An axial fan wheel blows air through a round duct and carries spray mist into trees. 8,000 a year.

It sits on an outer-rotor motor, whose flat seat, 63 mm across, is the datum. An M8 threaded shaft comes through it, with a washer and a lock nut, and two 4 mm drive pins, 3 mm high, stand on a 30 mm circle. The motor's body, also 63 mm across, runs back from the seat; its fixed flange, 88 mm across, begins 37 mm behind. Behind that, a pod 96 mm across continues the air's inner wall, with four straightening vanes. The duct's bore is 207.7 mm at its narrowest beside the wheel. A domed guard stands 24 mm ahead of the seat at its edge and 31 mm in the middle.

The motor gives 0.9 N m at 9,000 rpm and turns anticlockwise, seen from the guard. The air is damp and carries some grit. The wheel must never shed a blade.

At 9,000 rpm the tips run at 96 m/s, so strength against spin comes first. A blade weighs about 9 g and pulls with some 620 N. Its root, 33 mm across and on average 2.7 mm thick along the axis, sees about 7 MPa, which glass-filled PA6 carries easily. R 1.5 along the roots keeps the stress from peaking.

The wheel is 204 mm across, leaving about 2 mm to the duct. The hub is a cup 96 mm across with a 3 mm wall. It matches the pod behind, covers the motor, and ends 8 mm before the fixed flange. The drive pins enter its face, so torque does not depend on the nut's friction.

Seven blades do not share a rhythm with four vanes. At the hub each is about 33 mm wide on a pitch of 43, so they do not overlap from the front. A two-part injection mould can therefore open straight, without slides.

The model, in CadQuery:

```python
"""Fan. z runs back with the air, and the motor's seat lies at z = -43."""

import math
import cadquery as cq

POD_R = 48
FAN_R = 102
FAN_BLADES = 7
FAN_FACE = -46
FAN_HUB_END = -14
FAN_WALL = 3
BLADE_ROWS = [(42, 15, -42, -19, 2), (70, 22, -40, -21, 2.5), (104, 29, -37, -24, 2)]
COVE = 1.5


def turned(profile):
    """Revolves (radius, z) corners about z, with the seam midway between two blades."""
    return (
        cq.Workplane("XZ")
        .polyline(profile)
        .close()
        .revolve(360, (0, 0, 0), (0, 1, 0))
        .rotate((0, 0, 0), (0, 0, 1), 180 / FAN_BLADES)
    )


BLADE_T = 2.6
FAN_PINS = [(15, 0), (-15, 0)]


def blade_section(row, floor=None):
    """A cambered section; with a floor, all that lies between its middle line and that level."""
    x, chord, lead, trail, camber = row
    middle = (lead + trail) / 2 - camber
    sketch = cq.Workplane("YZ", origin=(x, 0, 0))
    if floor is None:
        sketch = (
            sketch.moveTo(-chord, lead - 0.9)
            .threePointArc((0, middle - BLADE_T * 0.6), (chord, trail - 0.9))
            .lineTo(chord, trail + 0.9)
            .threePointArc((0, middle + BLADE_T * 0.6), (-chord, lead + 0.9))
        )
    else:
        sketch = (
            sketch.moveTo(-chord - 0.3, lead)
            .threePointArc((0, middle), (chord + 0.3, trail))
            .lineTo(chord + 0.7, floor)
            .lineTo(-chord - 1.8, floor)
        )
    return sketch.close().val()


blade = cq.Workplane(obj=cq.Solid.makeLoft([blade_section(row) for row in BLADE_ROWS])).intersect(
    turned([(POD_R - 1.5, FAN_FACE), (FAN_R, FAN_FACE), (FAN_R, FAN_HUB_END), (POD_R - 1.5, FAN_HUB_END)])
)

# behind each blade the hub is drafted the other way
land = cq.Workplane(
    obj=cq.Solid.makeLoft([blade_section(row, FAN_HUB_END + 1) for row in BLADE_ROWS])
).intersect(
    turned([(POD_R - 2, FAN_FACE), (POD_R + 0.6, FAN_FACE), (POD_R + 0.2, FAN_HUB_END), (POD_R - 2, FAN_HUB_END)])
)

# the hub, a drafted cup of even wall
lean = 0.4 / (FAN_HUB_END - FAN_FACE)
across = FAN_WALL * math.hypot(1, lean)  # the drafted wall, measured level
hub = (
    turned([
        (4.1, FAN_FACE),
        (POD_R - 0.4, FAN_FACE),
        (POD_R, FAN_HUB_END),
        (POD_R - across, FAN_HUB_END),
        (POD_R - 0.4 + FAN_WALL * lean - across, FAN_FACE + FAN_WALL),
        (4.1, FAN_FACE + FAN_WALL),
    ])
    .edges(cq.selectors.RadiusNthSelector(1))  # inner corner
    .fillet(4 - FAN_WALL)
    .edges(cq.selectors.RadiusNthSelector(-2))  # outer corner
    .fillet(4)
)

bladed = blade.union(land)
blades = cq.Workplane().newObject(
    [bladed.rotate((0, 0, 0), (0, 0, 1), 360 * k / FAN_BLADES).val() for k in range(FAN_BLADES)]
)


def is_root(edge):
    """The long edges where the blades meet the hub, clear of its front corner and its rim."""
    center = edge.Center()
    return (
        edge.Length() > 2 * BLADE_ROWS[0][1]
        and math.hypot(center.x, center.y) < POD_R + 1
        and FAN_FACE + 5 < center.z < FAN_HUB_END - 1
    )


fan = hub.union(blades)
fan = fan.edges().filter(is_root).fillet(COVE)  # the blades' roots
fan = fan.cut(
    cq.Workplane("XY", origin=(0, 0, FAN_FACE)).pushPoints(FAN_PINS).circle(4.1 / 2).extrude(FAN_WALL)
)

result = fan
```
